The robot's head needs a rear housing, 2,000 a year. Datum: middle of its lower front edge. The screen's bezel meets it on a rim of 398 x 213 mm, corners 57 mm, leaning back 25.5 degrees; a 4 mm long, 1.4 mm thick lip enters along top and sides.

The underside rises 10 degrees rearward. Measured along it: 10 mm sleeves at x ±138, 98 and 124 back; M4 screws from below at ±100, 52 and 112; cable plugs, 15 mm across, at ±168, 147. Inside, a plumb steel tab takes two M4 screws from the rear at ±60, 83 back, 175 up. Speakers sit at both sides, 138 back, 134 up.

A stop button (16 mm hole, 27 mm high, panel 3.5 mm at most), a release button and an upward camera, both for 16 mm holes too, go on top. Nothing may exceed 200 mm up or 250 mm back. Wi-Fi antennas are inside. Expect spills, and pushes of 85 N.

The antennas rule out metal, and the rear edges are rounded all round, so this is injection moulded PC-ABS V0 with 3 mm walls; the top thickens to 3.9 mm toward the rear. It narrows from the 398 x 213 mm rim to 386 x 118 mm at the back, which lets it draw toward the rear. Slides form the grilles and the holes in top and floor.

The top slopes. On it a 27 mm button would reach about 203 mm, over the limit. A recess 150 mm wide at its front gives a flatter seat at 167 mm, so the button ends at 194 mm. Its floor falls 2 degrees to the open rear, so spills run off. Its front wall gives access to two sunk wells for the M4 screws into the tab.

A rebate takes the bezel's lip with 0.15 mm of play and hides the seam. Floor holes are 11.2 mm for the sleeves, 10 mm for the screws from below and 20 mm for the plugs. Each speaker has 87 holes of about 2 mm, which widen outward for the slide.

CAD program (build123d, mm):

```python
"""Head shell. The front is toward -y; the origin lies on the floor under the robot, and the brief's datum at (0, 22.2, 1068.8)."""

import functools
import math
from build123d import *

SIDES = (1, -1)
CLEAR = {3: 3.4, 4: 4.5, 5: 5.5, 6: 6.6, 8: 9}  # clearance holes
WALL = 3  # of all covers
SHEET = 2  # of the head frame, the bent steel sheet inside that ends in the tab
WELL = 9  # floor of a sunk screw's well
WELL_WALL = 1.8
FACE_AT = (0, 50, 1173.5)
FACE_TILT = 25.5
BEZEL = (398, 213, 20, 57)  # width, height, depth, corner
BEZEL_LIP = (4, 1.4, 0.15, 4, 50)  # it lies in a rebate of the shell: length, thickness, play, lead-in angle, its ends over the head's floor
FACE_SCREW = (60, 1243.5)  # x, z; from the recess they draw the head frame's top to the shell, and so close the bezel's seam
HEAD_REAR_Y = 262
HEAD_REAR = (386, 118, 46)  # width, height, corner
HEAD_FLOOR_TILT = 10
HEAD_ROUND = 28
HEAD_SCREWS = [(138, 98), (138, 124)]  # on the head's floor
SLEEVE = (10, 5.3)  # steel spacers take the clamp of the head's screws past the plastic: outside, bore
FRAME_SCREWS = [(100, 52), (100, 112)]  # likewise, from below
FRAME_ACCESS = 10  # their holes in the shell
HEAD_LEAD = (168, 147, 20)  # cable hole on the head's floor, and its size: the plug, 15 across its corners, passes
RECESS = (150, 148, 1236, 2)  # in the head's top: width, front y, floor's z at the button, floor's fall
STOP_AT, RELEASE_AT, EYE_AT = (35, 190), (-6, 190), (-42, 190)  # x, y of the stop button, the brake release and the ceiling camera
GRILLE = (160, 1203, 1.8, 3.5, 11, 9)  # y, z, hole as carried in to FRAME_EAR_X (about 2 in the wall), pitch, columns, rows
FRAME_DEPTH = 24  # of the head frame's upright behind the face
FRAME_EAR_X = 181
FRAME_TOP = 72
STOP_D = 16  # threaded body in the hole


def slope(degrees):
    return math.tan(math.radians(degrees))


def sin(degrees):
    return math.sin(math.radians(degrees))


def cos(degrees):
    return math.cos(math.radians(degrees))


def both(places):
    """Places on the left, then the same on the right."""
    return [(side * x, *rest) for side in SIDES for x, *rest in places]


def whole(half):
    """A symmetric outline from its left half."""
    return [*half, *((-x, y, r) for x, y, r in reversed(half))]


def oblong(width, height, radius=0, at=(0, 0)):
    return [(at[0] + u * width / 2, at[1] + v * height / 2, radius) for u, v in ((-1, -1), (1, -1), (1, 1), (-1, 1))]


def contour(corners, inset=0.0, on=Plane.XY):
    """A closed outline through (u, v, radius) corners, drawn in by inset, on a plane."""
    points = [Vector(u, v) for u, v, _ in corners]
    hand = math.copysign(1, sum(a.cross(b).Z for a, b in zip(points, points[1:] + points[:1])))
    runs = []
    for k, (here, (_, _, radius)) in enumerate(zip(points, corners)):
        come, go = (here - points[k - 1]).normalized(), (points[(k + 1) % len(points)] - here).normalized()
        turn = math.atan2(come.cross(go).Z, come.dot(go))
        here = here + Vector(-(come + go).Y, (come + go).X) * (hand * inset / (1 + math.cos(turn)))
        if radius:
            radius = max(radius - inset * hand * math.copysign(1, turn), 0.4)
            reach = radius * abs(math.tan(turn / 2))
            runs.append([here - come * reach, here + (go - come).normalized() * (radius / math.cos(turn / 2) - radius), here + go * reach])
        else:
            runs.append([here])
    runs, edges = [[on.from_local_coords(p) for p in run] for run in runs], []
    for run, after in zip(runs, runs[1:] + runs[:1]):
        edges += [Edge.make_three_point_arc(*run)] if len(run) == 3 else []
        edges.append(Edge.make_line(run[-1], after[0]))
    return Wire(edges)


def prism(corners, on, start, end, inset=0.0, draft=0.0):
    """An outline swept square to a plane from start to end; it narrows on the way by draft."""
    if not draft:
        return Solid.extrude(Face(contour(corners, inset, on.offset(start))), on.z_dir * (end - start))
    return Solid.make_loft([contour(corners, inset, on.offset(start)), contour(corners, inset + abs(end - start) * slope(draft), on.offset(end))], True)


def peg(at, way, d, length, draft=0.0):
    """A round pin from a point along a way; it narrows on the way by draft."""
    on = Plane(origin=at, z_dir=way)
    return Solid.make_cone(d / 2, d / 2 - length * slope(draft), length, on) if draft else Solid.make_cylinder(d / 2, length, on)


def cup(seat, way, depth, well=WELL):
    """The wall round a sunk screw's well, from the face that it seats on outward."""
    return peg(seat, way, well + 2 * WELL_WALL, depth, -1)


def well(seat, way, depth, hole, d=WELL):
    """A sunk screw's well, and the hole in its floor."""
    seat, way = Vector(seat), Vector(way)
    return peg(seat + way * WALL, way, d, depth, -1) + peg(seat - way, way, hole, WALL + 2)


def paired(*shapes):
    """Features of the left side, and their mirror images."""
    return [*shapes, *(shape.mirror(Plane.YZ) for shape in shapes)]


X, Y, Z = Vector(1, 0, 0), Vector(0, 1, 0), Vector(0, 0, 1)
ALONG = Plane(origin=(0, 0, 0), x_dir=X, z_dir=-Y)  # (x, z) outlines, swept toward the front
FACE = Plane(origin=FACE_AT, x_dir=X, z_dir=(0, -cos(FACE_TILT), sin(FACE_TILT)))
HEAD_FLOOR = Plane(origin=FACE.from_local_coords((0, -BEZEL[1] / 2, -BEZEL[2])), x_dir=X, z_dir=(0, -slope(HEAD_FLOOR_TILT), 1))
RECESS_FLOOR = Plane(origin=(0, STOP_AT[1], RECESS[2]), x_dir=X, z_dir=(0, slope(RECESS[3]), 1))
EVERYWHERE = oblong(900, 900)


@functools.cache
def head_skin(depth=0.0):
    width, height, corner = HEAD_REAR
    floor = HEAD_FLOOR.origin.Z + (HEAD_REAR_Y - HEAD_FLOOR.origin.Y) * slope(HEAD_FLOOR_TILT)
    way = HEAD_FLOOR.y_dir.dot(-FACE.z_dir)  # the floor meets the face at a slant
    front = contour(oblong(BEZEL[0], BEZEL[1] - 2 * depth * (1 / way - 1) / 2, BEZEL[3], (0, depth * (1 / way - 1) / 2)), depth, FACE.offset(-BEZEL[2]))
    back = contour(oblong(width, height, corner, (0, floor + height / 2 + depth * (1 / cos(HEAD_FLOOR_TILT) - 1 - slope(HEAD_FLOOR_TILT)))), depth, ALONG.offset(depth - HEAD_REAR_Y))
    body = Solid.make_loft([front, back], True)
    return body.fillet(HEAD_ROUND - depth, body.faces().sort_by(Axis.Y)[-1].edges())


def head_recess(wall=0.0):
    """The recess in the head's top, open to the rear, grown by a wall."""
    front = RECESS[1] - STOP_AT[1]
    return prism(whole([(RECESS[0] / 2, front, 20), (RECESS[0] / 2 + 6, front + 140, 0)]), RECESS_FLOOR, -wall, 50, -wall, -20)


UPRIGHT = FACE.offset(-FRAME_DEPTH)
FACE_SCREWS = both([(FACE_SCREW[0], UPRIGHT.from_local_coords((0, FRAME_TOP + 2 * SHEET * slope(FACE_TILT / 2), -SHEET)).Y, FACE_SCREW[1])])  # on the back of the frame's tab


def bezel_lap(play=0.0):
    """All that lies inside the bezel's lip, grown by a play. It runs over the top and down both sides, so that the face still slides in along the head's floor."""
    length, t, _, lead, end = BEZEL_LIP
    return prism(oblong(BEZEL[0], BEZEL[1], BEZEL[3]), FACE, 0.4 - BEZEL[2], -BEZEL[2] - length - 2 * play, WALL - t - play, lead) & prism(EVERYWHERE, HEAD_FLOOR, end - 3 * play, 300)


def grille_holes():
    """A field of holes with its corners left out."""
    y, z, d, pitch, columns, rows = GRILLE
    spots = [(u - columns // 2, v - rows // 2) for u in range(columns) for v in range(rows)]
    return [peg((FRAME_EAR_X, y + u * pitch, z + v * pitch), X, d, 20, -0.5) for u, v in spots if abs(u) + abs(v) < (columns + rows) // 2 - 2]


def head_top_holes():
    return [peg(RECESS_FLOOR.from_local_coords((x, y - STOP_AT[1], -WALL / 2)) - Z * WALL, Z, STOP_D + 0.3, 2 * WALL) for x, y in (STOP_AT, RELEASE_AT, EYE_AT)]


def head_floor_holes():
    places = [*((x, y, SLEEVE[0] + 1.2) for x, y in HEAD_SCREWS), *((x, y, FRAME_ACCESS) for x, y in FRAME_SCREWS), HEAD_LEAD]
    return paired(*[peg(HEAD_FLOOR.from_local_coords((x, y, WALL / 2)) - Z * 5, Z, d, 28) for x, y, d in places])


with BuildPart() as shell:
    add(head_skin())
    add([head_skin(WALL) - head_recess(WALL), bezel_lap(BEZEL_LIP[2])], mode=Mode.SUBTRACT)
    add([cup(at, Y, 50) for at in FACE_SCREWS])
    add([head_recess(), *[well(at, Y, 50, CLEAR[4]) for at in FACE_SCREWS]], mode=Mode.SUBTRACT)
    add([*paired(*grille_holes()), *head_top_holes(), *head_floor_holes()], mode=Mode.SUBTRACT)

result = shell.part
```
